A toy frog's open mouth needs a red tongue that also hides the works behind it and holds the infrared receiver. Take the tops of two posts in the lower jaw as datum. They stand 10 mm apart across the frog, each with a hole 2.08 mm wide and 2.9 mm deep. The corners of the mouth lie 3.3 mm behind the posts and 3.9 mm above their tops, and the mouth is about 36 mm wide inside there. From the corners the lower lip slopes down toward the nose at 28.5 degrees. The receiver is 5 mm wide and faces forward, its flat front 4.7 mm behind the posts. Its round lens, 3.9 mm across, is centred 7.8 mm above the datum. The piece carries no load beyond a child's prodding finger, indoors, and 100,000 are needed a year.

Two jobs meet here, a visible tongue and a bracket, and one moulding can do both. Red ABS needs no paint and cements to an ABS jaw.

The tongue is a smooth pod laid along the slope of the lip, about 33 mm wide so that it nearly fills the mouth. Solid, it would be thick enough to sink in cooling. A hollow from below leaves about 1.3 to 1.8 mm along the middle.

At its rear stands a wall 32 mm wide, and 1.1 mm thick at the receiver, which closes the view into the body. The mouth is about 36 mm wide there, so a wall 20 mm wide would leave some 8 mm on each side open, above the tongue's edge, to anyone who looks up into it. The roof of the hollow head arches to about 18 mm above the datum. That is more than 8 mm above the lens, so over a wall no taller than the lens the same eye would also see the circuit board. The wall therefore rises to 16.5 mm above the datum and narrows as the roof does. A slit of 1 to 2 mm stays round its edge, to clear the cheeks and the roof. A notch 4.2 mm wide, open at the top, lets the receiver's lens drop in and sets its height. It runs on for 6.7 mm above the receiver, and there black tape, 10 mm wide, closes it across the wall's back once the receiver is in.

Two 3.2 mm feet rest on the jaw's posts. From them, 2 mm pegs reach 2.5 mm into the holes, so they stop short of the bottom and the feet do the seating.

CAD program (build123d, mm):

```python
"""Tongue, in the frog's own frame: x runs from nose to rump, y across, z up.

The jaw's posts stand at x = -68.5, y = -5 and 5; their tops, the datum, lie at z = -5.
"""

import math
from build123d import *

WALL = 1.1
DRAFT = 0.8  # degrees
RUN_PLAY = 0.2
MOUTH_CORNER, MOUTH_ANGLE = (-65.2, -1.1), 28.5
TONGUE = [(0, 0, 0, 0, 0, 2, 2), (2, 5.4, 0, 1.9, 0.7, 2.2, 2), (7, 11.4, 0, 2.3, 0.8, 3, 2.4), (14, 16.3, 0, 1.8, 0.8, 3, 2.6), (22, 13.6, 0, 1.5, 0.8, 2.6, 2.4), (28, 0, 0, 0, 0, 2, 2)]
TONGUE_REACH, TONGUE_WALL, TONGUE_PEG = 13.8, -64.4, (-68.5, 5)  # wall and pegs
WALL_EDGE = [(16.1, -3), (16, 3.3), (14.4, 5.4), (11.7, 7.8), (8.3, 9.8), (3, 11.5)]  # one side of the wall, from the front; it stays about 1 mm under the head's roof
TONGUE_ROOM, TONGUE_ROOM_TOP = [(3, 4), (7, 8.8), (13.4, 12)], 0.55
TONGUE_SEAT, SENSOR_HEIGHT, LENS_R = -5, 2.8, 2  # the receiver sees through the mouth and the thin shell
SIDE = Plane.XZ.location


def smooth(knots, values):
    """The natural cubic spline through values, as a function."""
    steps, bend = [b - a for a, b in zip(knots, knots[1:])], [0.0] * len(knots)
    for _ in range(40):
        for i in range(1, len(knots) - 1):
            kink = (values[i + 1] - values[i]) / steps[i] - (values[i] - values[i - 1]) / steps[i - 1]
            bend[i] = (6 * kink - steps[i - 1] * bend[i - 1] - steps[i] * bend[i + 1]) / (2 * (steps[i - 1] + steps[i]))

    def at(t):
        i = max(0, sum(k <= t for k in knots[:-1]) - 1)
        b = (t - knots[i]) / steps[i]
        a = 1 - b
        return a * values[i] + b * values[i + 1] + ((a**3 - a) * bend[i] + (b**3 - b) * bend[i + 1]) * steps[i] ** 2 / 6

    return at


def lines_of(rows):
    """The rows' columns as smooth curves over an angle that runs from 0 at one tip to pi at the other, and that angle for an x."""
    def angle(x):
        return math.acos(max(-1, min(1, 1 - 2 * (x - rows[0][0]) / (rows[-1][0] - rows[0][0]))))

    return angle, [smooth([angle(r[0]) for r in rows], [r[k] for r in rows]) for k in range(1, 7)]


def pod(rows, inset=0.0, at=Plane.XY, sections=23, points=24, join=-90):
    """A smooth body with round ends, lofted along x through rows like TONGUE's (x, half width, height of the middle, height above it, depth below it, fullness above, fullness below); inset gives the smaller one that lies so far under its skin."""
    angle, (width, mid, above, below, full_above, full_below) = lines_of(rows)
    centre, half, wires = (rows[0][0] + rows[-1][0]) / 2, (rows[-1][0] - rows[0][0]) / 2 - inset, []
    for i in range(sections):
        t = 0.07 + (math.pi - 0.14) * i / (sections - 1)
        x, less = centre - half * math.cos(t), inset * math.sin(t)

        def spot(a):
            top = (1 + math.tanh(3 * math.sin(a)) / math.tanh(3)) / 2
            high, n = top * above(t) + (1 - top) * below(t) - less, top * full_above(t) + (1 - top) * full_below(t)
            r = (abs(math.cos(a)) ** n + abs(math.sin(a)) ** n) ** (-1 / n)
            return Vector(x, (width(t) - less) * r * math.cos(a), mid(angle(x)) + high * r * math.sin(a))

        first, step = math.radians(join), math.tau / points
        way = (spot(first + 0.01) - spot(first - 0.01)) * (step / 0.02)
        ring = [spot(first + k * step) for k in range(points)]
        wires.append(at * Wire([Edge.make_spline([*ring, ring[0]], [way, way], parameters=list(range(points + 1)), scale=False)]))
    return Solid.make_loft(wires)


def outline(*parts):
    """A flat face. Each part is a corner (x, y), a list of three points for an arc, or a longer list for a spline; straight lines join them."""
    runs, edges = [[Vector(p) for p in part] if isinstance(part, list) else [Vector(part)] for part in parts], []
    for run, after in zip(runs, runs[1:] + runs[:1]):
        if len(run) > 1:
            edges.append(Edge.make_three_point_arc(*run) if len(run) == 3 else Edge.make_spline(run))
        if (run[-1] - after[0]).length > 1e-6:
            edges.append(Edge.make_line(run[-1], after[0]))
    face = Face(Wire(edges))
    return face if face.normal_at().Z > 0 else -face


def across(face, y0=-40, y1=40):
    """A side view, drawn through the body from y0 to y1."""
    return Solid.extrude(Pos(0, y0, 0) * SIDE * face, (0, y1 - y0, 0))


def post(at, d, tip, root, draft=DRAFT):
    """A round boss or core pin along z that is d across at its tip and grows toward its root."""
    place, length = Plane((at[0], at[1], tip), z_dir=(0, 0, root - tip)), abs(root - tip)
    return Solid.make_cone(d / 2, d / 2 + length * math.tan(math.radians(draft)), length, place) if draft else Solid.make_cylinder(d / 2, length, place)


def rib(at, size, tip, root, draft=DRAFT):
    """The same with a rectangular tip."""
    grow = 2 * abs(root - tip) * math.tan(math.radians(draft))
    return Solid.make_loft([Wire.make_rect(size[0] + g, size[1] + g, Plane((at[0], at[1], z))) for z, g in ((tip, 0), (root, grow))], ruled=True)


def both_sides(points):
    return [(x, side * y) for x, y in points for side in (-1, 1)]


def cradle(at, d, top, y0=-40, y1=40):
    """A round-bottomed notch across the body, open toward top."""
    way, r = math.copysign(1, top - at[1]), d / 2
    flare = r + 0.03 * abs(top - at[1])
    return across(outline([(at[0] - r, at[1]), (at[0], at[1] - way * r), (at[0] + r, at[1])], (at[0] + flare, top), (at[0] - flare, top)), y0, y1)


LIP = Plane((Pos(MOUTH_CORNER[0], 0, MOUTH_CORNER[1]) * Rot(0, -MOUTH_ANGLE, 0) * Pos(-TONGUE_REACH, 0, 0.5)))


def tongue_room(grow=0.0):
    """The coring in its underside."""
    edge = both_sides([(x + way * grow, y + grow) for (x, y), way in zip(TONGUE_ROOM, (-1, 0, 1))])
    ceiling = LIP * Pos(0, 0, TONGUE_ROOM_TOP + grow) * outline(*edge[::2], *edge[::-2])
    return Solid.extrude(ceiling, (0, 0, -3))


with BuildPart() as tongue:
    add(pod(TONGUE, at=LIP, sections=13))
    add(rib((TONGUE_WALL - 15, 0), (30, 50), -15, 10, 0), mode=Mode.INTERSECT)
    add(tongue_room().cut(*(post(at, 3.2, TONGUE_SEAT, 1) for at in both_sides([TONGUE_PEG]))), mode=Mode.SUBTRACT)
    screen = across(outline(*WALL_EDGE, *((-y, z) for y, z in WALL_EDGE[::-1])), -2, 2)
    # Hides the inside and carries the receiver; it is thinner at the top, so that its draft brings it to WALL at the receiver
    add(rib((TONGUE_WALL, 0), (WALL - 0.22, 40), 12, -2.2) & Pos(TONGUE_WALL, 0, 0) * Rot(0, 0, 90) * screen)
    # Black tape across the wall's back closes this notch above the receiver
    add(Pos(TONGUE_WALL, 0, 0) * Rot(0, 0, 90) * cradle((0, SENSOR_HEIGHT), 2 * LENS_R + RUN_PLAY, 12, -1.8, 1.8), mode=Mode.SUBTRACT)
    for at in both_sides([TONGUE_PEG]):
        add([post(at, 3.2, TONGUE_SEAT, -2.3), post(at, 2, TONGUE_SEAT - 2.5, -4, 0)])

result = tongue.part
```
